We need a bracket that carries two swivel castors at one end of an indoor robot; the same part serves front and rear, 400 a year. Zero is its centre on the base plate's top face, y outward, z up.

- The base plate has M5 threads at (±45, ±69).
- Castor plates, 60 × 60 with M6 holes at ±24, hang with their top at z = 68, centred at (±126, 14). The wheels are 75 × 22, trail 20, and swivel fully; their tops reach z = 43.
- Two deck pillars stand on top at (±76, 0), each held by an M6 screw from below.
- M4 screws hold bar bearings at (±72, −18) and (±72, −40), and cable clips at (±103, −29).
- A 20 mm drain pipe passes at (24, 1).

One castor may take 540 N in a knock. Floors are damp at times.

The castors must hang 68 mm above the base plate and still swing, so the bracket is a table with narrow legs. A hat section in 3 mm mild steel does it: laser-cut flat, four bends, powder coated. A welded frame would need a jig and would warp.

The feet are 124 mm long and the top is 322 mm. The side walls are cut back between, so the wheels turn past them. Beyond the legs the walls remain as lips to 22 mm below the top face, which leaves 6 mm over the wheels.

Those lips carry the overhang. With a wheel trailing outward, the moment at x = 78 is 540 × 68 = 37 N m; on the channel's 790 mm³ that is about 46 MPa. The flat top alone, at 171 mm³, would see 215 MPa.

All holes are plain clearance holes, cut with the outline, and the drain pipe gets 22 mm. Both ends' holes are in every piece, so one part number covers front and rear.

The model, in build123d:

```python
"""Castor bridge."""

import math
from build123d import *

WALL = 2.5  # formed and moulded covers
SKIRT_Z = 22


def four(x, y, y0=0):
    return [(i * x, y0 + j * y) for j in (-1, 1) for i in (-1, 1)]


def pair(x, y=0):
    return [(-x, y), (x, y)]


def shifted(points, by):
    return [(x + by[0], y + by[1]) for x, y in points]


CLEAR = {3: 3.4, 4: 4.5, 5: 5.5, 6: 6.6}  # clearance holes, ISO 273
SKIRT_GAP = 1.5
PLATE_Z = SKIRT_Z + WALL + SKIRT_GAP
PLATE_T = 6
FLOOR_Z = PLATE_Z + PLATE_T
CASTOR_X = 126
CASTOR_Y = 183
CASTOR_H = 100
CASTOR_BOLTS = four(24, 24)
BRIDGE, BRIDGE_L, BRIDGE_FOOT_L, BRIDGE_LIP, BRIDGE_KNEE = (108, CASTOR_H - FLOOR_Z, 19, 3), 322, 124, 22, 78
BRIDGE_Y, BRIDGE_SCREWS = 169, four(45, 69)
PILLAR_X = 76
BAR_X = 100
BAR_Y = 140
BAR_BEND = 20
BAR_BEARING = (16, 32, 10)
BEARING_SCREWS = [(0, -11), (0, 11)]
BAR_BEARINGS = pair(BAR_X - BAR_BEND - BAR_BEARING[0] / 2, BAR_Y)
BAR_SCREWS = [p for at in BAR_BEARINGS for p in shifted(BEARING_SCREWS, at)]
MOTOR_WAYS = pair(114, -182)
CLIP_REACH = 11
CLIP_SCREWS = pair(MOTOR_WAYS[1][0] - CLIP_REACH, -29)
SPILL_WAY = 22
DOWN_PIPE = (24, 170)


def rod(d, z0, z1, at=((0, 0),), on=Plane.XY, mode=Mode.ADD, taper=0):
    """Round bosses from z0 to z1."""
    with BuildSketch(on.offset(z0)) as sketch:
        with Locations(*at):
            Circle(d / 2)
    extrude(sketch.sketch, abs(z1 - z0), dir=on.z_dir * math.copysign(1, z1 - z0), taper=taper, mode=mode)


def bore(d, z0, z1, at=((0, 0),), on=Plane.XY, taper=0):
    rod(d, z0, z1, at, on, Mode.SUBTRACT, taper)


def outline(points, on=Plane.XY):
    with BuildSketch(on) as sketch:
        with BuildLine():
            Polyline(*points, close=True)
        make_face()
    return sketch.sketch


def rounded(corners, on=Plane.XY):
    """A polygon of (point, radius) corners."""
    with BuildSketch(on) as sketch:
        with BuildLine():
            Polyline(*[point for point, _ in corners], close=True)
        make_face()
        for point, r in corners:
            if r:
                fillet(sketch.vertices().sort_by_distance((*point, 0))[0], r)
    return sketch.sketch


def hat(section, length, on=Plane.XZ):
    width, height, foot, t = section
    a = width / 2
    half = [((a, height), t), ((a, 0), 2 * t), ((a + t + foot, 0), 0), ((a + t + foot, t), 0), ((a + t, t), t), ((a + t, height + t), 2 * t)]
    extrude(rounded(half + [((-x, z), r) for (x, z), r in half[::-1]], on), length / 2, both=True)


BRIDGE_HOLES = [p for at in pair(CASTOR_X, CASTOR_Y - BRIDGE_Y) for p in shifted(CASTOR_BOLTS, at)] + pair(PILLAR_X)
BRIDGE_SMALL_HOLES, BRIDGE_WAY = CLIP_SCREWS + shifted(BAR_SCREWS, (0, -BRIDGE_Y)), (DOWN_PIPE[0], DOWN_PIPE[1] - BRIDGE_Y)

top = BRIDGE[1] + BRIDGE[3]
side = [(BRIDGE_FOOT_L / 2, 0), (BRIDGE_FOOT_L / 2, BRIDGE_LIP), (BRIDGE_KNEE, top - BRIDGE_LIP), (BRIDGE_L / 2, top - BRIDGE_LIP), (BRIDGE_L / 2, top)]
with BuildPart() as bridge:
    hat(BRIDGE, BRIDGE_L, Plane.YZ)
    extrude(outline(side + [(-x, z) for x, z in side[::-1]], Plane.XZ), BRIDGE[0], both=True, mode=Mode.INTERSECT)  # room for the castors to swing
    bore(CLEAR[6], 0, top, BRIDGE_HOLES)
    bore(CLEAR[5], 0, top, BRIDGE_SCREWS)
    bore(CLEAR[4], 0, top, BRIDGE_SMALL_HOLES)
    bore(SPILL_WAY, 0, top, [BRIDGE_WAY])

result = bridge.part
```
